- Job: the front journal on which a robot's hip gearbox swings; it also turns the magnet of an angle sensor.
- Datum: z = 0 on the gearbox's front face, z forward along the swing axis.
- Gearbox: printed plastic, with a flat round boss 44 mm across and a central hole 15 mm wide and 4.5 mm deep. The boss can take threaded inserts around that hole.
- Bearing: 15 × 24 × 5 mm, at z = 3 to 8 in a fixed plate that spans z = 3 to 9. Only its inner ring may touch the turning part.
- Sensor: its chip faces the axis at z = 18.5. A magnet 6 mm across and 2.5 mm thick must end about 1 mm short of it. A fixed wall around the axis leaves a 10 mm hole from z = 9 on.
- Load: 430 N peak across the axis at the bearing, mostly vertical. Slow swinging, indoors.
- Four a year.

A 15 mm journal can't be held by a short hole in plastic alone, so the shaft gets a flange as wide as the boss: 44 mm across and 2.5 mm thick. The load acts about 6 mm in front of the gearbox face, which makes 430 × 0.006 = 2.6 N m. Four countersunk M3 screws, in pairs 32 mm apart above and below the axis, hold that with about 40 N each. A 4 mm long pilot in the central hole takes the shear.

A step of 17.5 mm, 0.5 mm long, meets only the bearing's inner ring. Beyond the journal the shaft drops to 7 mm, passes through the wall's hole and ends at z = 15, so the bonded magnet stops 1 mm from the chip.

The journal ends at z = 8.5, and the 7 mm part starts there. If it ran on to z = 9, its end face, 14.4 mm across, would rub on the fixed wall round the 10 mm hole. The shorter journal leaves 0.5 mm to the wall and still carries the bearing over its whole width.

It is turned from stainless 303, which machines easily and needs no plating on the journal. The flange is drilled and countersunk in a jig.

The part in build123d (millimetres):

```python
"""Idler shaft. Its flange is screwed to the gearbox and takes the bending; its pilot takes the shear.
The gearbox's front face, z = 0 in the brief, is at z = 77 here."""

import math
from build123d import *

GAP = 0.5  # axial room between the pilot's end and the floor of its hole, and between the journal's end and the fixed wall
K5 = 0.006
BOND = 0.06
CLEAR = {2: 2.4, 2.2: 2.6, 2.9: 3.4, 3: 3.4, 4: 4.5, 5: 5.5}
BEARINGS = {  # ISO 15: bore, outside, width
    "608": (8, 22, 7), "684": (4, 9, 4), "F686": (6, 13, 5), "687": (7, 14, 5), "688": (8, 16, 5),
    "6002": (15, 32, 9), "6801": (12, 21, 5), "6802": (15, 24, 5), "6804": (20, 32, 7),
    "6806": (30, 42, 7), "6807": (35, 47, 7), "6810": (50, 65, 7)}
MOTOR_TAIL = 2
MOTOR_WALL = 4
MAGNET = (6, 2.5)
PLATE_X = 80
PLATE_T = 6
MOUNT_T = 8
IDLER_BOSS, IDLER_DEPTH = (44, 77), 4.5
IDLER_FLANGE_T, IDLER_SCREW_R, IDLER_SCREW_ANGLES = 2.5, 17.5, (67.5, 112.5, 247.5, 292.5)
CENTRE = ((0, 0),)


def polar(r, angles, centre=(0, 0)):
    return [(centre[0] + r * math.cos(math.radians(a)), centre[1] + r * math.sin(math.radians(a))) for a in angles]


def post(d, z0, z1, at=CENTRE, on=Plane.XY, mode=Mode.ADD):
    with Locations(on), Locations(*[(x, y, (z0 + z1) / 2) for x, y in at]):
        Cylinder(d / 2, abs(z1 - z0), mode=mode)


def bore(d, z0, z1, at=CENTRE, on=Plane.XY):
    post(d, z0, z1, at, on, Mode.SUBTRACT)


def sink(d, mouth, depth, at=CENTRE, on=Plane.XY):
    """A 90 degree countersink, d across at its mouth; depth has the sign of the way in."""
    radii = (d / 2, d / 2 - abs(depth))[::1 if depth > 0 else -1]
    with Locations(on), Locations(*[(x, y, mouth + depth / 2) for x, y in at]):
        Cone(*radii, abs(depth), mode=Mode.SUBTRACT)


def flush_holes(m, top, end, at):
    """Clearance holes for ISO 10642 screws."""
    bore(CLEAR[m], top, end, at)
    sink(2.24 * m, top, math.copysign((2.24 * m - CLEAR[m]) / 2, end - top), at)


def outline(points, radius=0):
    area = sum(a[0] * b[1] - a[1] * b[0] for a, b in zip(points, [*points[1:], points[0]]))
    with BuildSketch() as s:
        Polygon(*points[::1 if area > 0 else -1], align=None)
        if radius:
            fillet(s.vertices(), radius)
    return s.sketch


def journal(size):
    return BEARINGS[size][0] + K5


def turned(profile):
    """A body of revolution about z from (diameter, z) corners."""
    revolve(Plane.XZ * outline([(d / 2, z) for d, z in profile]), Axis.Z)


def stepped(steps, inside=0, lead=0.3):
    """The corners of a shaft from (diameter, from, to) steps, each outer edge broken by lead."""
    points = [(inside, steps[0][1])]
    for k, (d, z0, z1) in enumerate(steps):
        below, above = steps[k - 1][0] if k else 0, steps[k + 1][0] if k + 1 < len(steps) else 0
        broken = z1 - z0 > 2
        points += [(d - 2 * lead, z0), (d, z0 + lead)] if broken and below < d else [(d, z0)]
        points += [(d, z1 - lead), (d - 2 * lead, z1)] if broken and above < d else [(d, z1)]
    return points + [(inside, steps[-1][2])]


IDLER_END = PLATE_X + PLATE_T + MOUNT_T - MOTOR_WALL + MOTOR_TAIL
IDLER_FACE = IDLER_BOSS[1] + IDLER_FLANGE_T
IDLER_SHAFT = [(BEARINGS["6802"][0] - BOND, IDLER_BOSS[1] - IDLER_DEPTH + GAP, IDLER_BOSS[1]), (IDLER_BOSS[0], IDLER_BOSS[1], IDLER_FACE),
               (17.5, IDLER_FACE, PLATE_X), (journal("6802"), PLATE_X, PLATE_X + PLATE_T - GAP), (MAGNET[0] + 1, PLATE_X + PLATE_T - GAP, IDLER_END)]
IDLER_SCREWS = polar(IDLER_SCREW_R, IDLER_SCREW_ANGLES)

with BuildPart() as p:
    turned(stepped(IDLER_SHAFT))
    flush_holes(3, IDLER_FACE, IDLER_BOSS[1], IDLER_SCREWS)

result = p.part
```
